- Lies under the water chamber of an ultrasonic carriage. It backs a foam seal and tows the sliding ski below the foam.
- Datum: the chamber's centre; x across the travel, y along it.
- Chamber underside: 86 x 36 mm, corners R4, M2.5 threads at x ±39.5, y ±14.5. Sound window 70 x 16, corners R5.5, to be kept open.
- Foam: 82 x 29 mm with the same window, pressing up with 24 N.
- Ski: spring clips 0.25 mm thick, inner faces at x ±43.2, each with a slot 6.3 wide and 5.3 high about y = 0. The plate must engage both slots and leave 4.8 mm of vertical travel.
- Towing drag: about 7 N along y, both ways.
- Always wet; 200 a year.

The ski needs something to hook onto, and the foam a flat back. One flat sheet gives both, and saves machining hooks on the chamber. It is laser cut from 304, which stays in water, and needs no bends.

The slots allow 5.3 − 4.8 = 0.5 mm of thickness, so that is the sheet. The chamber's floor backs all of it but the tabs.

At each end a tab 6 mm wide reaches out to x ±44.5. That is 1.05 mm past the clip's outer face, and it leaves 0.15 mm a side in the slot. Half the drag, 3.5 N, on 0.5 × 0.25 mm of contact makes 28 MPa. The tabs' corners have a 0.5 mm radius.

The outline and the window follow the chamber, and four 2.7 mm holes take the screws.

The model, in build123d:

```python
"""Gasket plate."""

from build123d import *

PLATE_T = 0.5
CHAMBER_L = 86
CHAMBER_W = 36
CHAMBER_R = 4
WINDOW_L, WINDOW_W, WINDOW_R = 70, 16, 5.5  # for a 64 mm array
PLATE_HOLE = 2.7
PLATE_SCREWS = [(x, y) for x in (-39.5, 39.5) for y in (-14.5, 14.5)]
HOOK_W = 6
HOOK_L = 1.5
HOOK_R = 0.5
PLATE_OUTLINE = [(side * x, side * y, r) for side in (1, -1) for x, y, r in [
    (CHAMBER_L / 2, -CHAMBER_W / 2, CHAMBER_R), (CHAMBER_L / 2, -HOOK_W / 2, 0), (CHAMBER_L / 2 + HOOK_L, -HOOK_W / 2, HOOK_R),
    (CHAMBER_L / 2 + HOOK_L, HOOK_W / 2, HOOK_R), (CHAMBER_L / 2, HOOK_W / 2, 0), (CHAMBER_L / 2, CHAMBER_W / 2, CHAMBER_R)]]


def outline(corners):
    """A face from (x, y, corner radius) points."""
    with BuildSketch(mode=Mode.PRIVATE) as sketch:
        Polygon(*[c[:2] for c in corners], align=None)
        for x, y, r in corners:
            if r:
                fillet(sketch.vertices().sort_by_distance((x, y, 0))[0], r)
    return sketch.sketch


with BuildPart() as plate:
    with BuildSketch():
        add(outline(PLATE_OUTLINE))
        RectangleRounded(WINDOW_L, WINDOW_W, WINDOW_R, mode=Mode.SUBTRACT)
        with Locations(*PLATE_SCREWS):
            Circle(PLATE_HOLE / 2, mode=Mode.SUBTRACT)
    extrude(amount=PLATE_T)

result = plate.part
```
